Please design the lid under a robot's base. It closes the wiring room and presses a foam gasket.

From the base's standing face, upward:

- Recess: 157 across and 4.2 deep. The lid lands on its floor.
- Inside 143 diameter the floor drops another 0.8 for the gasket, and inside 134 the base is open.
- Six M3 threads stand on a 149 circle, evenly spaced.

The base is bolted flat to a pedestal, so nothing may stand below its face, screw heads included. An M3 button head is 1.65 high. The lid must bear a metre of water from below, about 0.01 MPa. It is taken off for work on the cables. Quantity: 300 a year.

A flat disc does the job, so I cut it on the laser from 5052-H32 sheet, which resists corrosion, and paint it.

The recess is 4.2 deep and the heads need 1.65, so the sheet may be 2.5 at most. I take 1.9 mm. The heads then lie 0.65 mm inside the base's face.

Under a metre of water, a disc held at 143 diameter sees about 1.25 × 0.01 × 71.5²/1.9² = 18 MPa and bows by some 0.4 mm. The water presses it toward its seat, so that does not open the gasket.

The outside is 156, half a millimetre clear all round. Six 3.4 mm holes on the 149 circle leave 1.8 mm to the edge, which is enough for screws that only clamp.

CAD program (build123d, mm):

```python
"""Floor plate. z = 0 is its underside, 2.3 above the base's standing face; +z points up into the base."""

import math
from collections import namedtuple
from build123d import *

PITCH = {2: 0.4, 3: 0.5, 4: 0.7, 5: 0.8, 6: 1.0, 8: 1.25, 10: 1.5}
CLEARANCE = {3: 3.4, 4: 4.5, 5: 5.5, 6: 6.5, 8: 9, 10: 11}
Z = Vector(0, 0, 1)
FLOOR_D = 156
FLOOR_T = 1.9
FLOOR_CIRCLE = 149


def polar(r, degrees):
    return r * math.cos(math.radians(degrees)), r * math.sin(math.radians(degrees))


def bolt_circle(d, count, start=None):
    start = 180 / count if start is None else start
    return [polar(d / 2, start + 360 * k / count) for k in range(count)]


def point(place, x=0, y=0, z=0):
    return (place * Pos(x, y, z)).position


def way(place, direction):
    return point(place, *direction) - place.position


def chamfered(profile):
    """A closed profile of (diameter, z) or (diameter, z, chamfer), as (radius, z) with the chamfers cut."""
    corners, out = [Vector(p[0] / 2, p[1]) for p in profile], []
    for k, (p, here) in enumerate(zip(profile, corners)):
        beside = (corners[k - 1], corners[(k + 1) % len(corners)])
        out += [here + (q - here).normalized() * p[2] for q in beside] if len(p) > 2 else [here]
    return [(v.X, v.Y) for v in out]


def turned(profile, at=Location(), mode=Mode.ADD):
    """Feature: the profile revolved about the z axis of at."""
    with BuildSketch(Plane.XZ) as section:
        Polygon(*chamfered(profile), align=None)
    revolve(section.sketch.moved(at), Axis(at.position, way(at, Z)), mode=mode)


def tube(bore, d, z0, z1):
    return [(bore, z0), (d, z0), (d, z1), (bore, z1)]


def raised(sketch, z0, z1, at=Location(), mode=Mode.ADD, taper=0):
    """Feature: a flat sketch extruded from z0 to z1 in the frame at."""
    extrude(sketch.moved(at * Pos(0, 0, z0)), z1 - z0, dir=way(at, Z), taper=taper, mode=mode)


def discs(points, d):
    with BuildSketch() as sketch:
        with Locations(*points):
            Circle(d / 2)
    return sketch.sketch


Holes = namedtuple("Holes", "kind d points start end blind", defaults=[False])


def pilot_drill(holes):
    """The drill before a tap or reamer, and how much deeper than that tool it goes in a blind hole."""
    return (holes.d - PITCH[holes.d], 2.5 * PITCH[holes.d]) if holes.kind == "tap" else (holes.d - 0.2, 0.5)


def drilled(patterns, at=Location(), mode=Mode.SUBTRACT):
    """Feature: patterns of holes along the z axis of at."""
    for holes in patterns:
        raised(discs(holes.points, holes.d), holes.start, holes.end, at, mode)
        if holes.blind:
            d, beyond = pilot_drill(holes)
            raised(discs(holes.points, d), holes.start, holes.end + math.copysign(beyond, holes.end - holes.start), at, mode)


FLOOR_HOLES = bolt_circle(FLOOR_CIRCLE, 6, 0)
profile = tube(0, FLOOR_D, 0, FLOOR_T)
holes = [Holes("drill", CLEARANCE[3], FLOOR_HOLES, 0, FLOOR_T)]

with BuildPart() as piece:
    turned(profile)
    drilled(holes)

result = piece.part
```
